A shaft crosses a toy's gearbox and nods the toy's head from outside it. Distances are along y from the gearbox's centre plane.

A plastic gear, 4.8 mm long with a 2.15 mm bore, must sit fast from y 4.7 to −0.1. A plastic eccentric, 3.2 mm long with the same bore, must sit fast from y −11.5 to −14.7. It goes on after the gearbox is closed, and the shaft needs support from the far end while that is done.

The gearbox's outer faces are at y ±11.4, and nothing may stand out on the left. It bears the shaft on both sides of the gear, in plain plastic bores that will follow your diameters.

The shaft turns at 75 rpm. With the head held, the link pulls with 2.5 N at y −12.5 and asks 3.8 mN·m. Need: 200,000 a year.

Two plastic parts must stop at exact places without clips or gauges, so the shaft makes its own stops. It is 2.2 mm at the ends, 0.05 over the bores, and 3.2 mm in the middle. The gear is pressed up to one shoulder, at y −0.1, and the eccentric to the other, at y −11.5, which is 0.1 mm clear of the gearbox.

The shaft is cold-formed without cutting from soft steel wire of 3.2 mm: dies squeeze the ends down to 2.2 mm in two steps, each taking 31% of the section, and a last blow squares the shoulders. Thickening the middle of a 2.2 mm wire would fail: it needs 11.4 × (3.2 / 2.2)² = 24 mm of wire, or 11 diameters, and wire buckles when one blow upsets much over 2. Turning would throw away half the bar's section at the ends.

The shaft is 25.9 mm long. Its left end lies at y 11.2, 0.2 mm inside the outer face, where an anvil can reach it through an open bore. The load is small: 2.5 N acting 1 mm outside the shoulder gives 2.5 / 1.05 = 2.4 MPa. The fits therefore set the diameter. Both ends have 0.3 mm chamfers to start the presses.

The model, in FreeCAD:

```python
"""Cam shaft, along z: z = 0 is its left end, at y 11.2, and z runs toward -y."""

import FreeCAD as App
import Part
from FreeCAD import Vector

RIB = 1.2
PLAY = 0.1
WHEEL_FACE = 2
PINION_FACE = 2.8
CAM_SHAFT_D = 2.2
SHOULDER = 1  # the middle is so much thicker than the ends, and what is pressed on stops there
SHAFT_CHAMFER = 0.3
GEAR_Y, GEAR_STEP = 9.7, 2.5  # y of the back of the gearbox's first gears; this shaft's gear lies two steps to the right
LINK_T = 1.8
CASE_IN = 10.1
CASE_WALL = 1.3
CASE_OUT = CASE_IN + CASE_WALL


def disc(d, z0, z1):
    return Part.makeCylinder(d / 2, z1 - z0, Vector(0, 0, z0))


CAM_SHAFT_Y = (CASE_OUT - 0.2, -CASE_OUT - PLAY - LINK_T - 0.2 - RIB)  # its left end shows in the gearbox's wall, and takes the anvil while the eccentric is pressed on
CAM_GEAR_Y = GEAR_Y - 2 * GEAR_STEP
CAM_MIDDLE = (CAM_SHAFT_Y[0] - CAM_GEAR_Y + WHEEL_FACE + PINION_FACE, CAM_SHAFT_Y[0] + CASE_OUT + PLAY)
d = CAM_SHAFT_D
length = CAM_SHAFT_Y[0] - CAM_SHAFT_Y[1]

rod = disc(d, 0, length)
rod = rod.makeChamfer(SHAFT_CHAMFER, [e for e in rod.Edges if isinstance(e.Curve, Part.Circle)])
rod = rod.fuse(disc(d + SHOULDER, *CAM_MIDDLE)).removeSplitter()

result = rod
Part.show(result)
```
